- Steadies the moving finger of a toy gripper as it travels 62 mm.
- It rides on two fixed wooden guide rods, 4.9 mm in diameter, parallel and 15 mm apart.
- Midway between the guides, and square to them, it holds one end of the finger: a 4.9 mm wooden dowel that must not slip.
- A piston pushes the finger directly and carries its bending load. The block is not the main guide.
- Under a gentle squeeze, 2 N on a 40 mm ball, the finger leans a few degrees. The block must keep sliding and never lock.
- Dry, indoors, unlubricated.
- Quantity: 10,000 a year. The kit also uses 90,000 connectors a year with two parallel holes 15 mm apart and a cross hole between them, for the same dowels.

A short block on two rods locks when its load acts far to one side. Since the piston guides the finger, this block can be loose. Its guide holes are 6 mm on 4.9 mm rods. Over the block's 10 mm length that allows 1.1 / 10, about 6° of tilt, before opposite edges bite. A full squeeze would bend the piston further than that, and the block could then lock.

The kit's connector already has the right hole positions, so I take that ABS injection moulding and ream its two parallel holes. The reamer removes the teeth that would grip the rods and leaves 2 mm of wall at each side. The 1.1 mm slits at the ends remain, far too narrow for a rod to escape.

The cross hole stays as moulded, 4.75 mm, and holds the finger's dowel with 0.15 mm of interference. The looseness shows as free play at the fingertip whenever the piston is not steadying it.

The part in CadQuery (millimetres):

```python
"""Slider block."""

import math
import cadquery as cq

PITCH = 7.5
DRAFT = 1  # degrees
BLOCK_L, BLOCK_W, BLOCK_SLIT, BLOCK_BRIDGE, CROSS_D = 25, 10, 1.1, 4, 4.75
SLIDER_D = 6


def slope(length, angle=DRAFT):
    return length * math.tan(math.radians(angle))


def cross_seat(d, way, offset=0):
    """The outline of a seat for a block's crosswise hole, open upward (1) or downward (-1)."""
    mouth = d / 2 + slope(BLOCK_W / 2)
    return (
        cq.Workplane("XZ")
        .workplane(offset=offset)
        .moveTo(-d / 2, 0)
        .lineTo(-mouth, way * BLOCK_W / 2)
        .lineTo(mouth, way * BLOCK_W / 2)
        .lineTo(d / 2, 0)
        .threePointArc((0, -way * d / 2), (-d / 2, 0))
        .close()
    )


def make_block():
    """Two slit holes along z; the hole along y is formed by seats that open up and down in turn."""
    x, y, slit = BLOCK_L / 2, BLOCK_W / 2, BLOCK_SLIT / 2
    part = (
        cq.Workplane("XY")
        .polyline([
            (-x, -y), (x, -y),
            (x, -slit), (PITCH, -slit), (PITCH, slit), (x, slit),
            (x, y), (-x, y),
            (-x, slit), (-PITCH, slit), (-PITCH, -slit), (-x, -slit),
        ])
        .close()
        .extrude(BLOCK_W / 2, both=True, taper=DRAFT)
    )
    holes = (
        cq.Workplane("XY")
        .pushPoints([(-PITCH, 0), (PITCH, 0)])
        .circle(SLIDER_D / 2)
        .extrude(BLOCK_W, both=True)
    )
    part = part.cut(holes)
    part = part.cut(cross_seat(CROSS_D, -1).extrude(BLOCK_BRIDGE / 2, both=True))
    for side in (1, -1):
        part = part.cut(cross_seat(CROSS_D, 1, side * BLOCK_BRIDGE / 2).extrude(side * BLOCK_W / 2))
    return part


result = make_block()
```
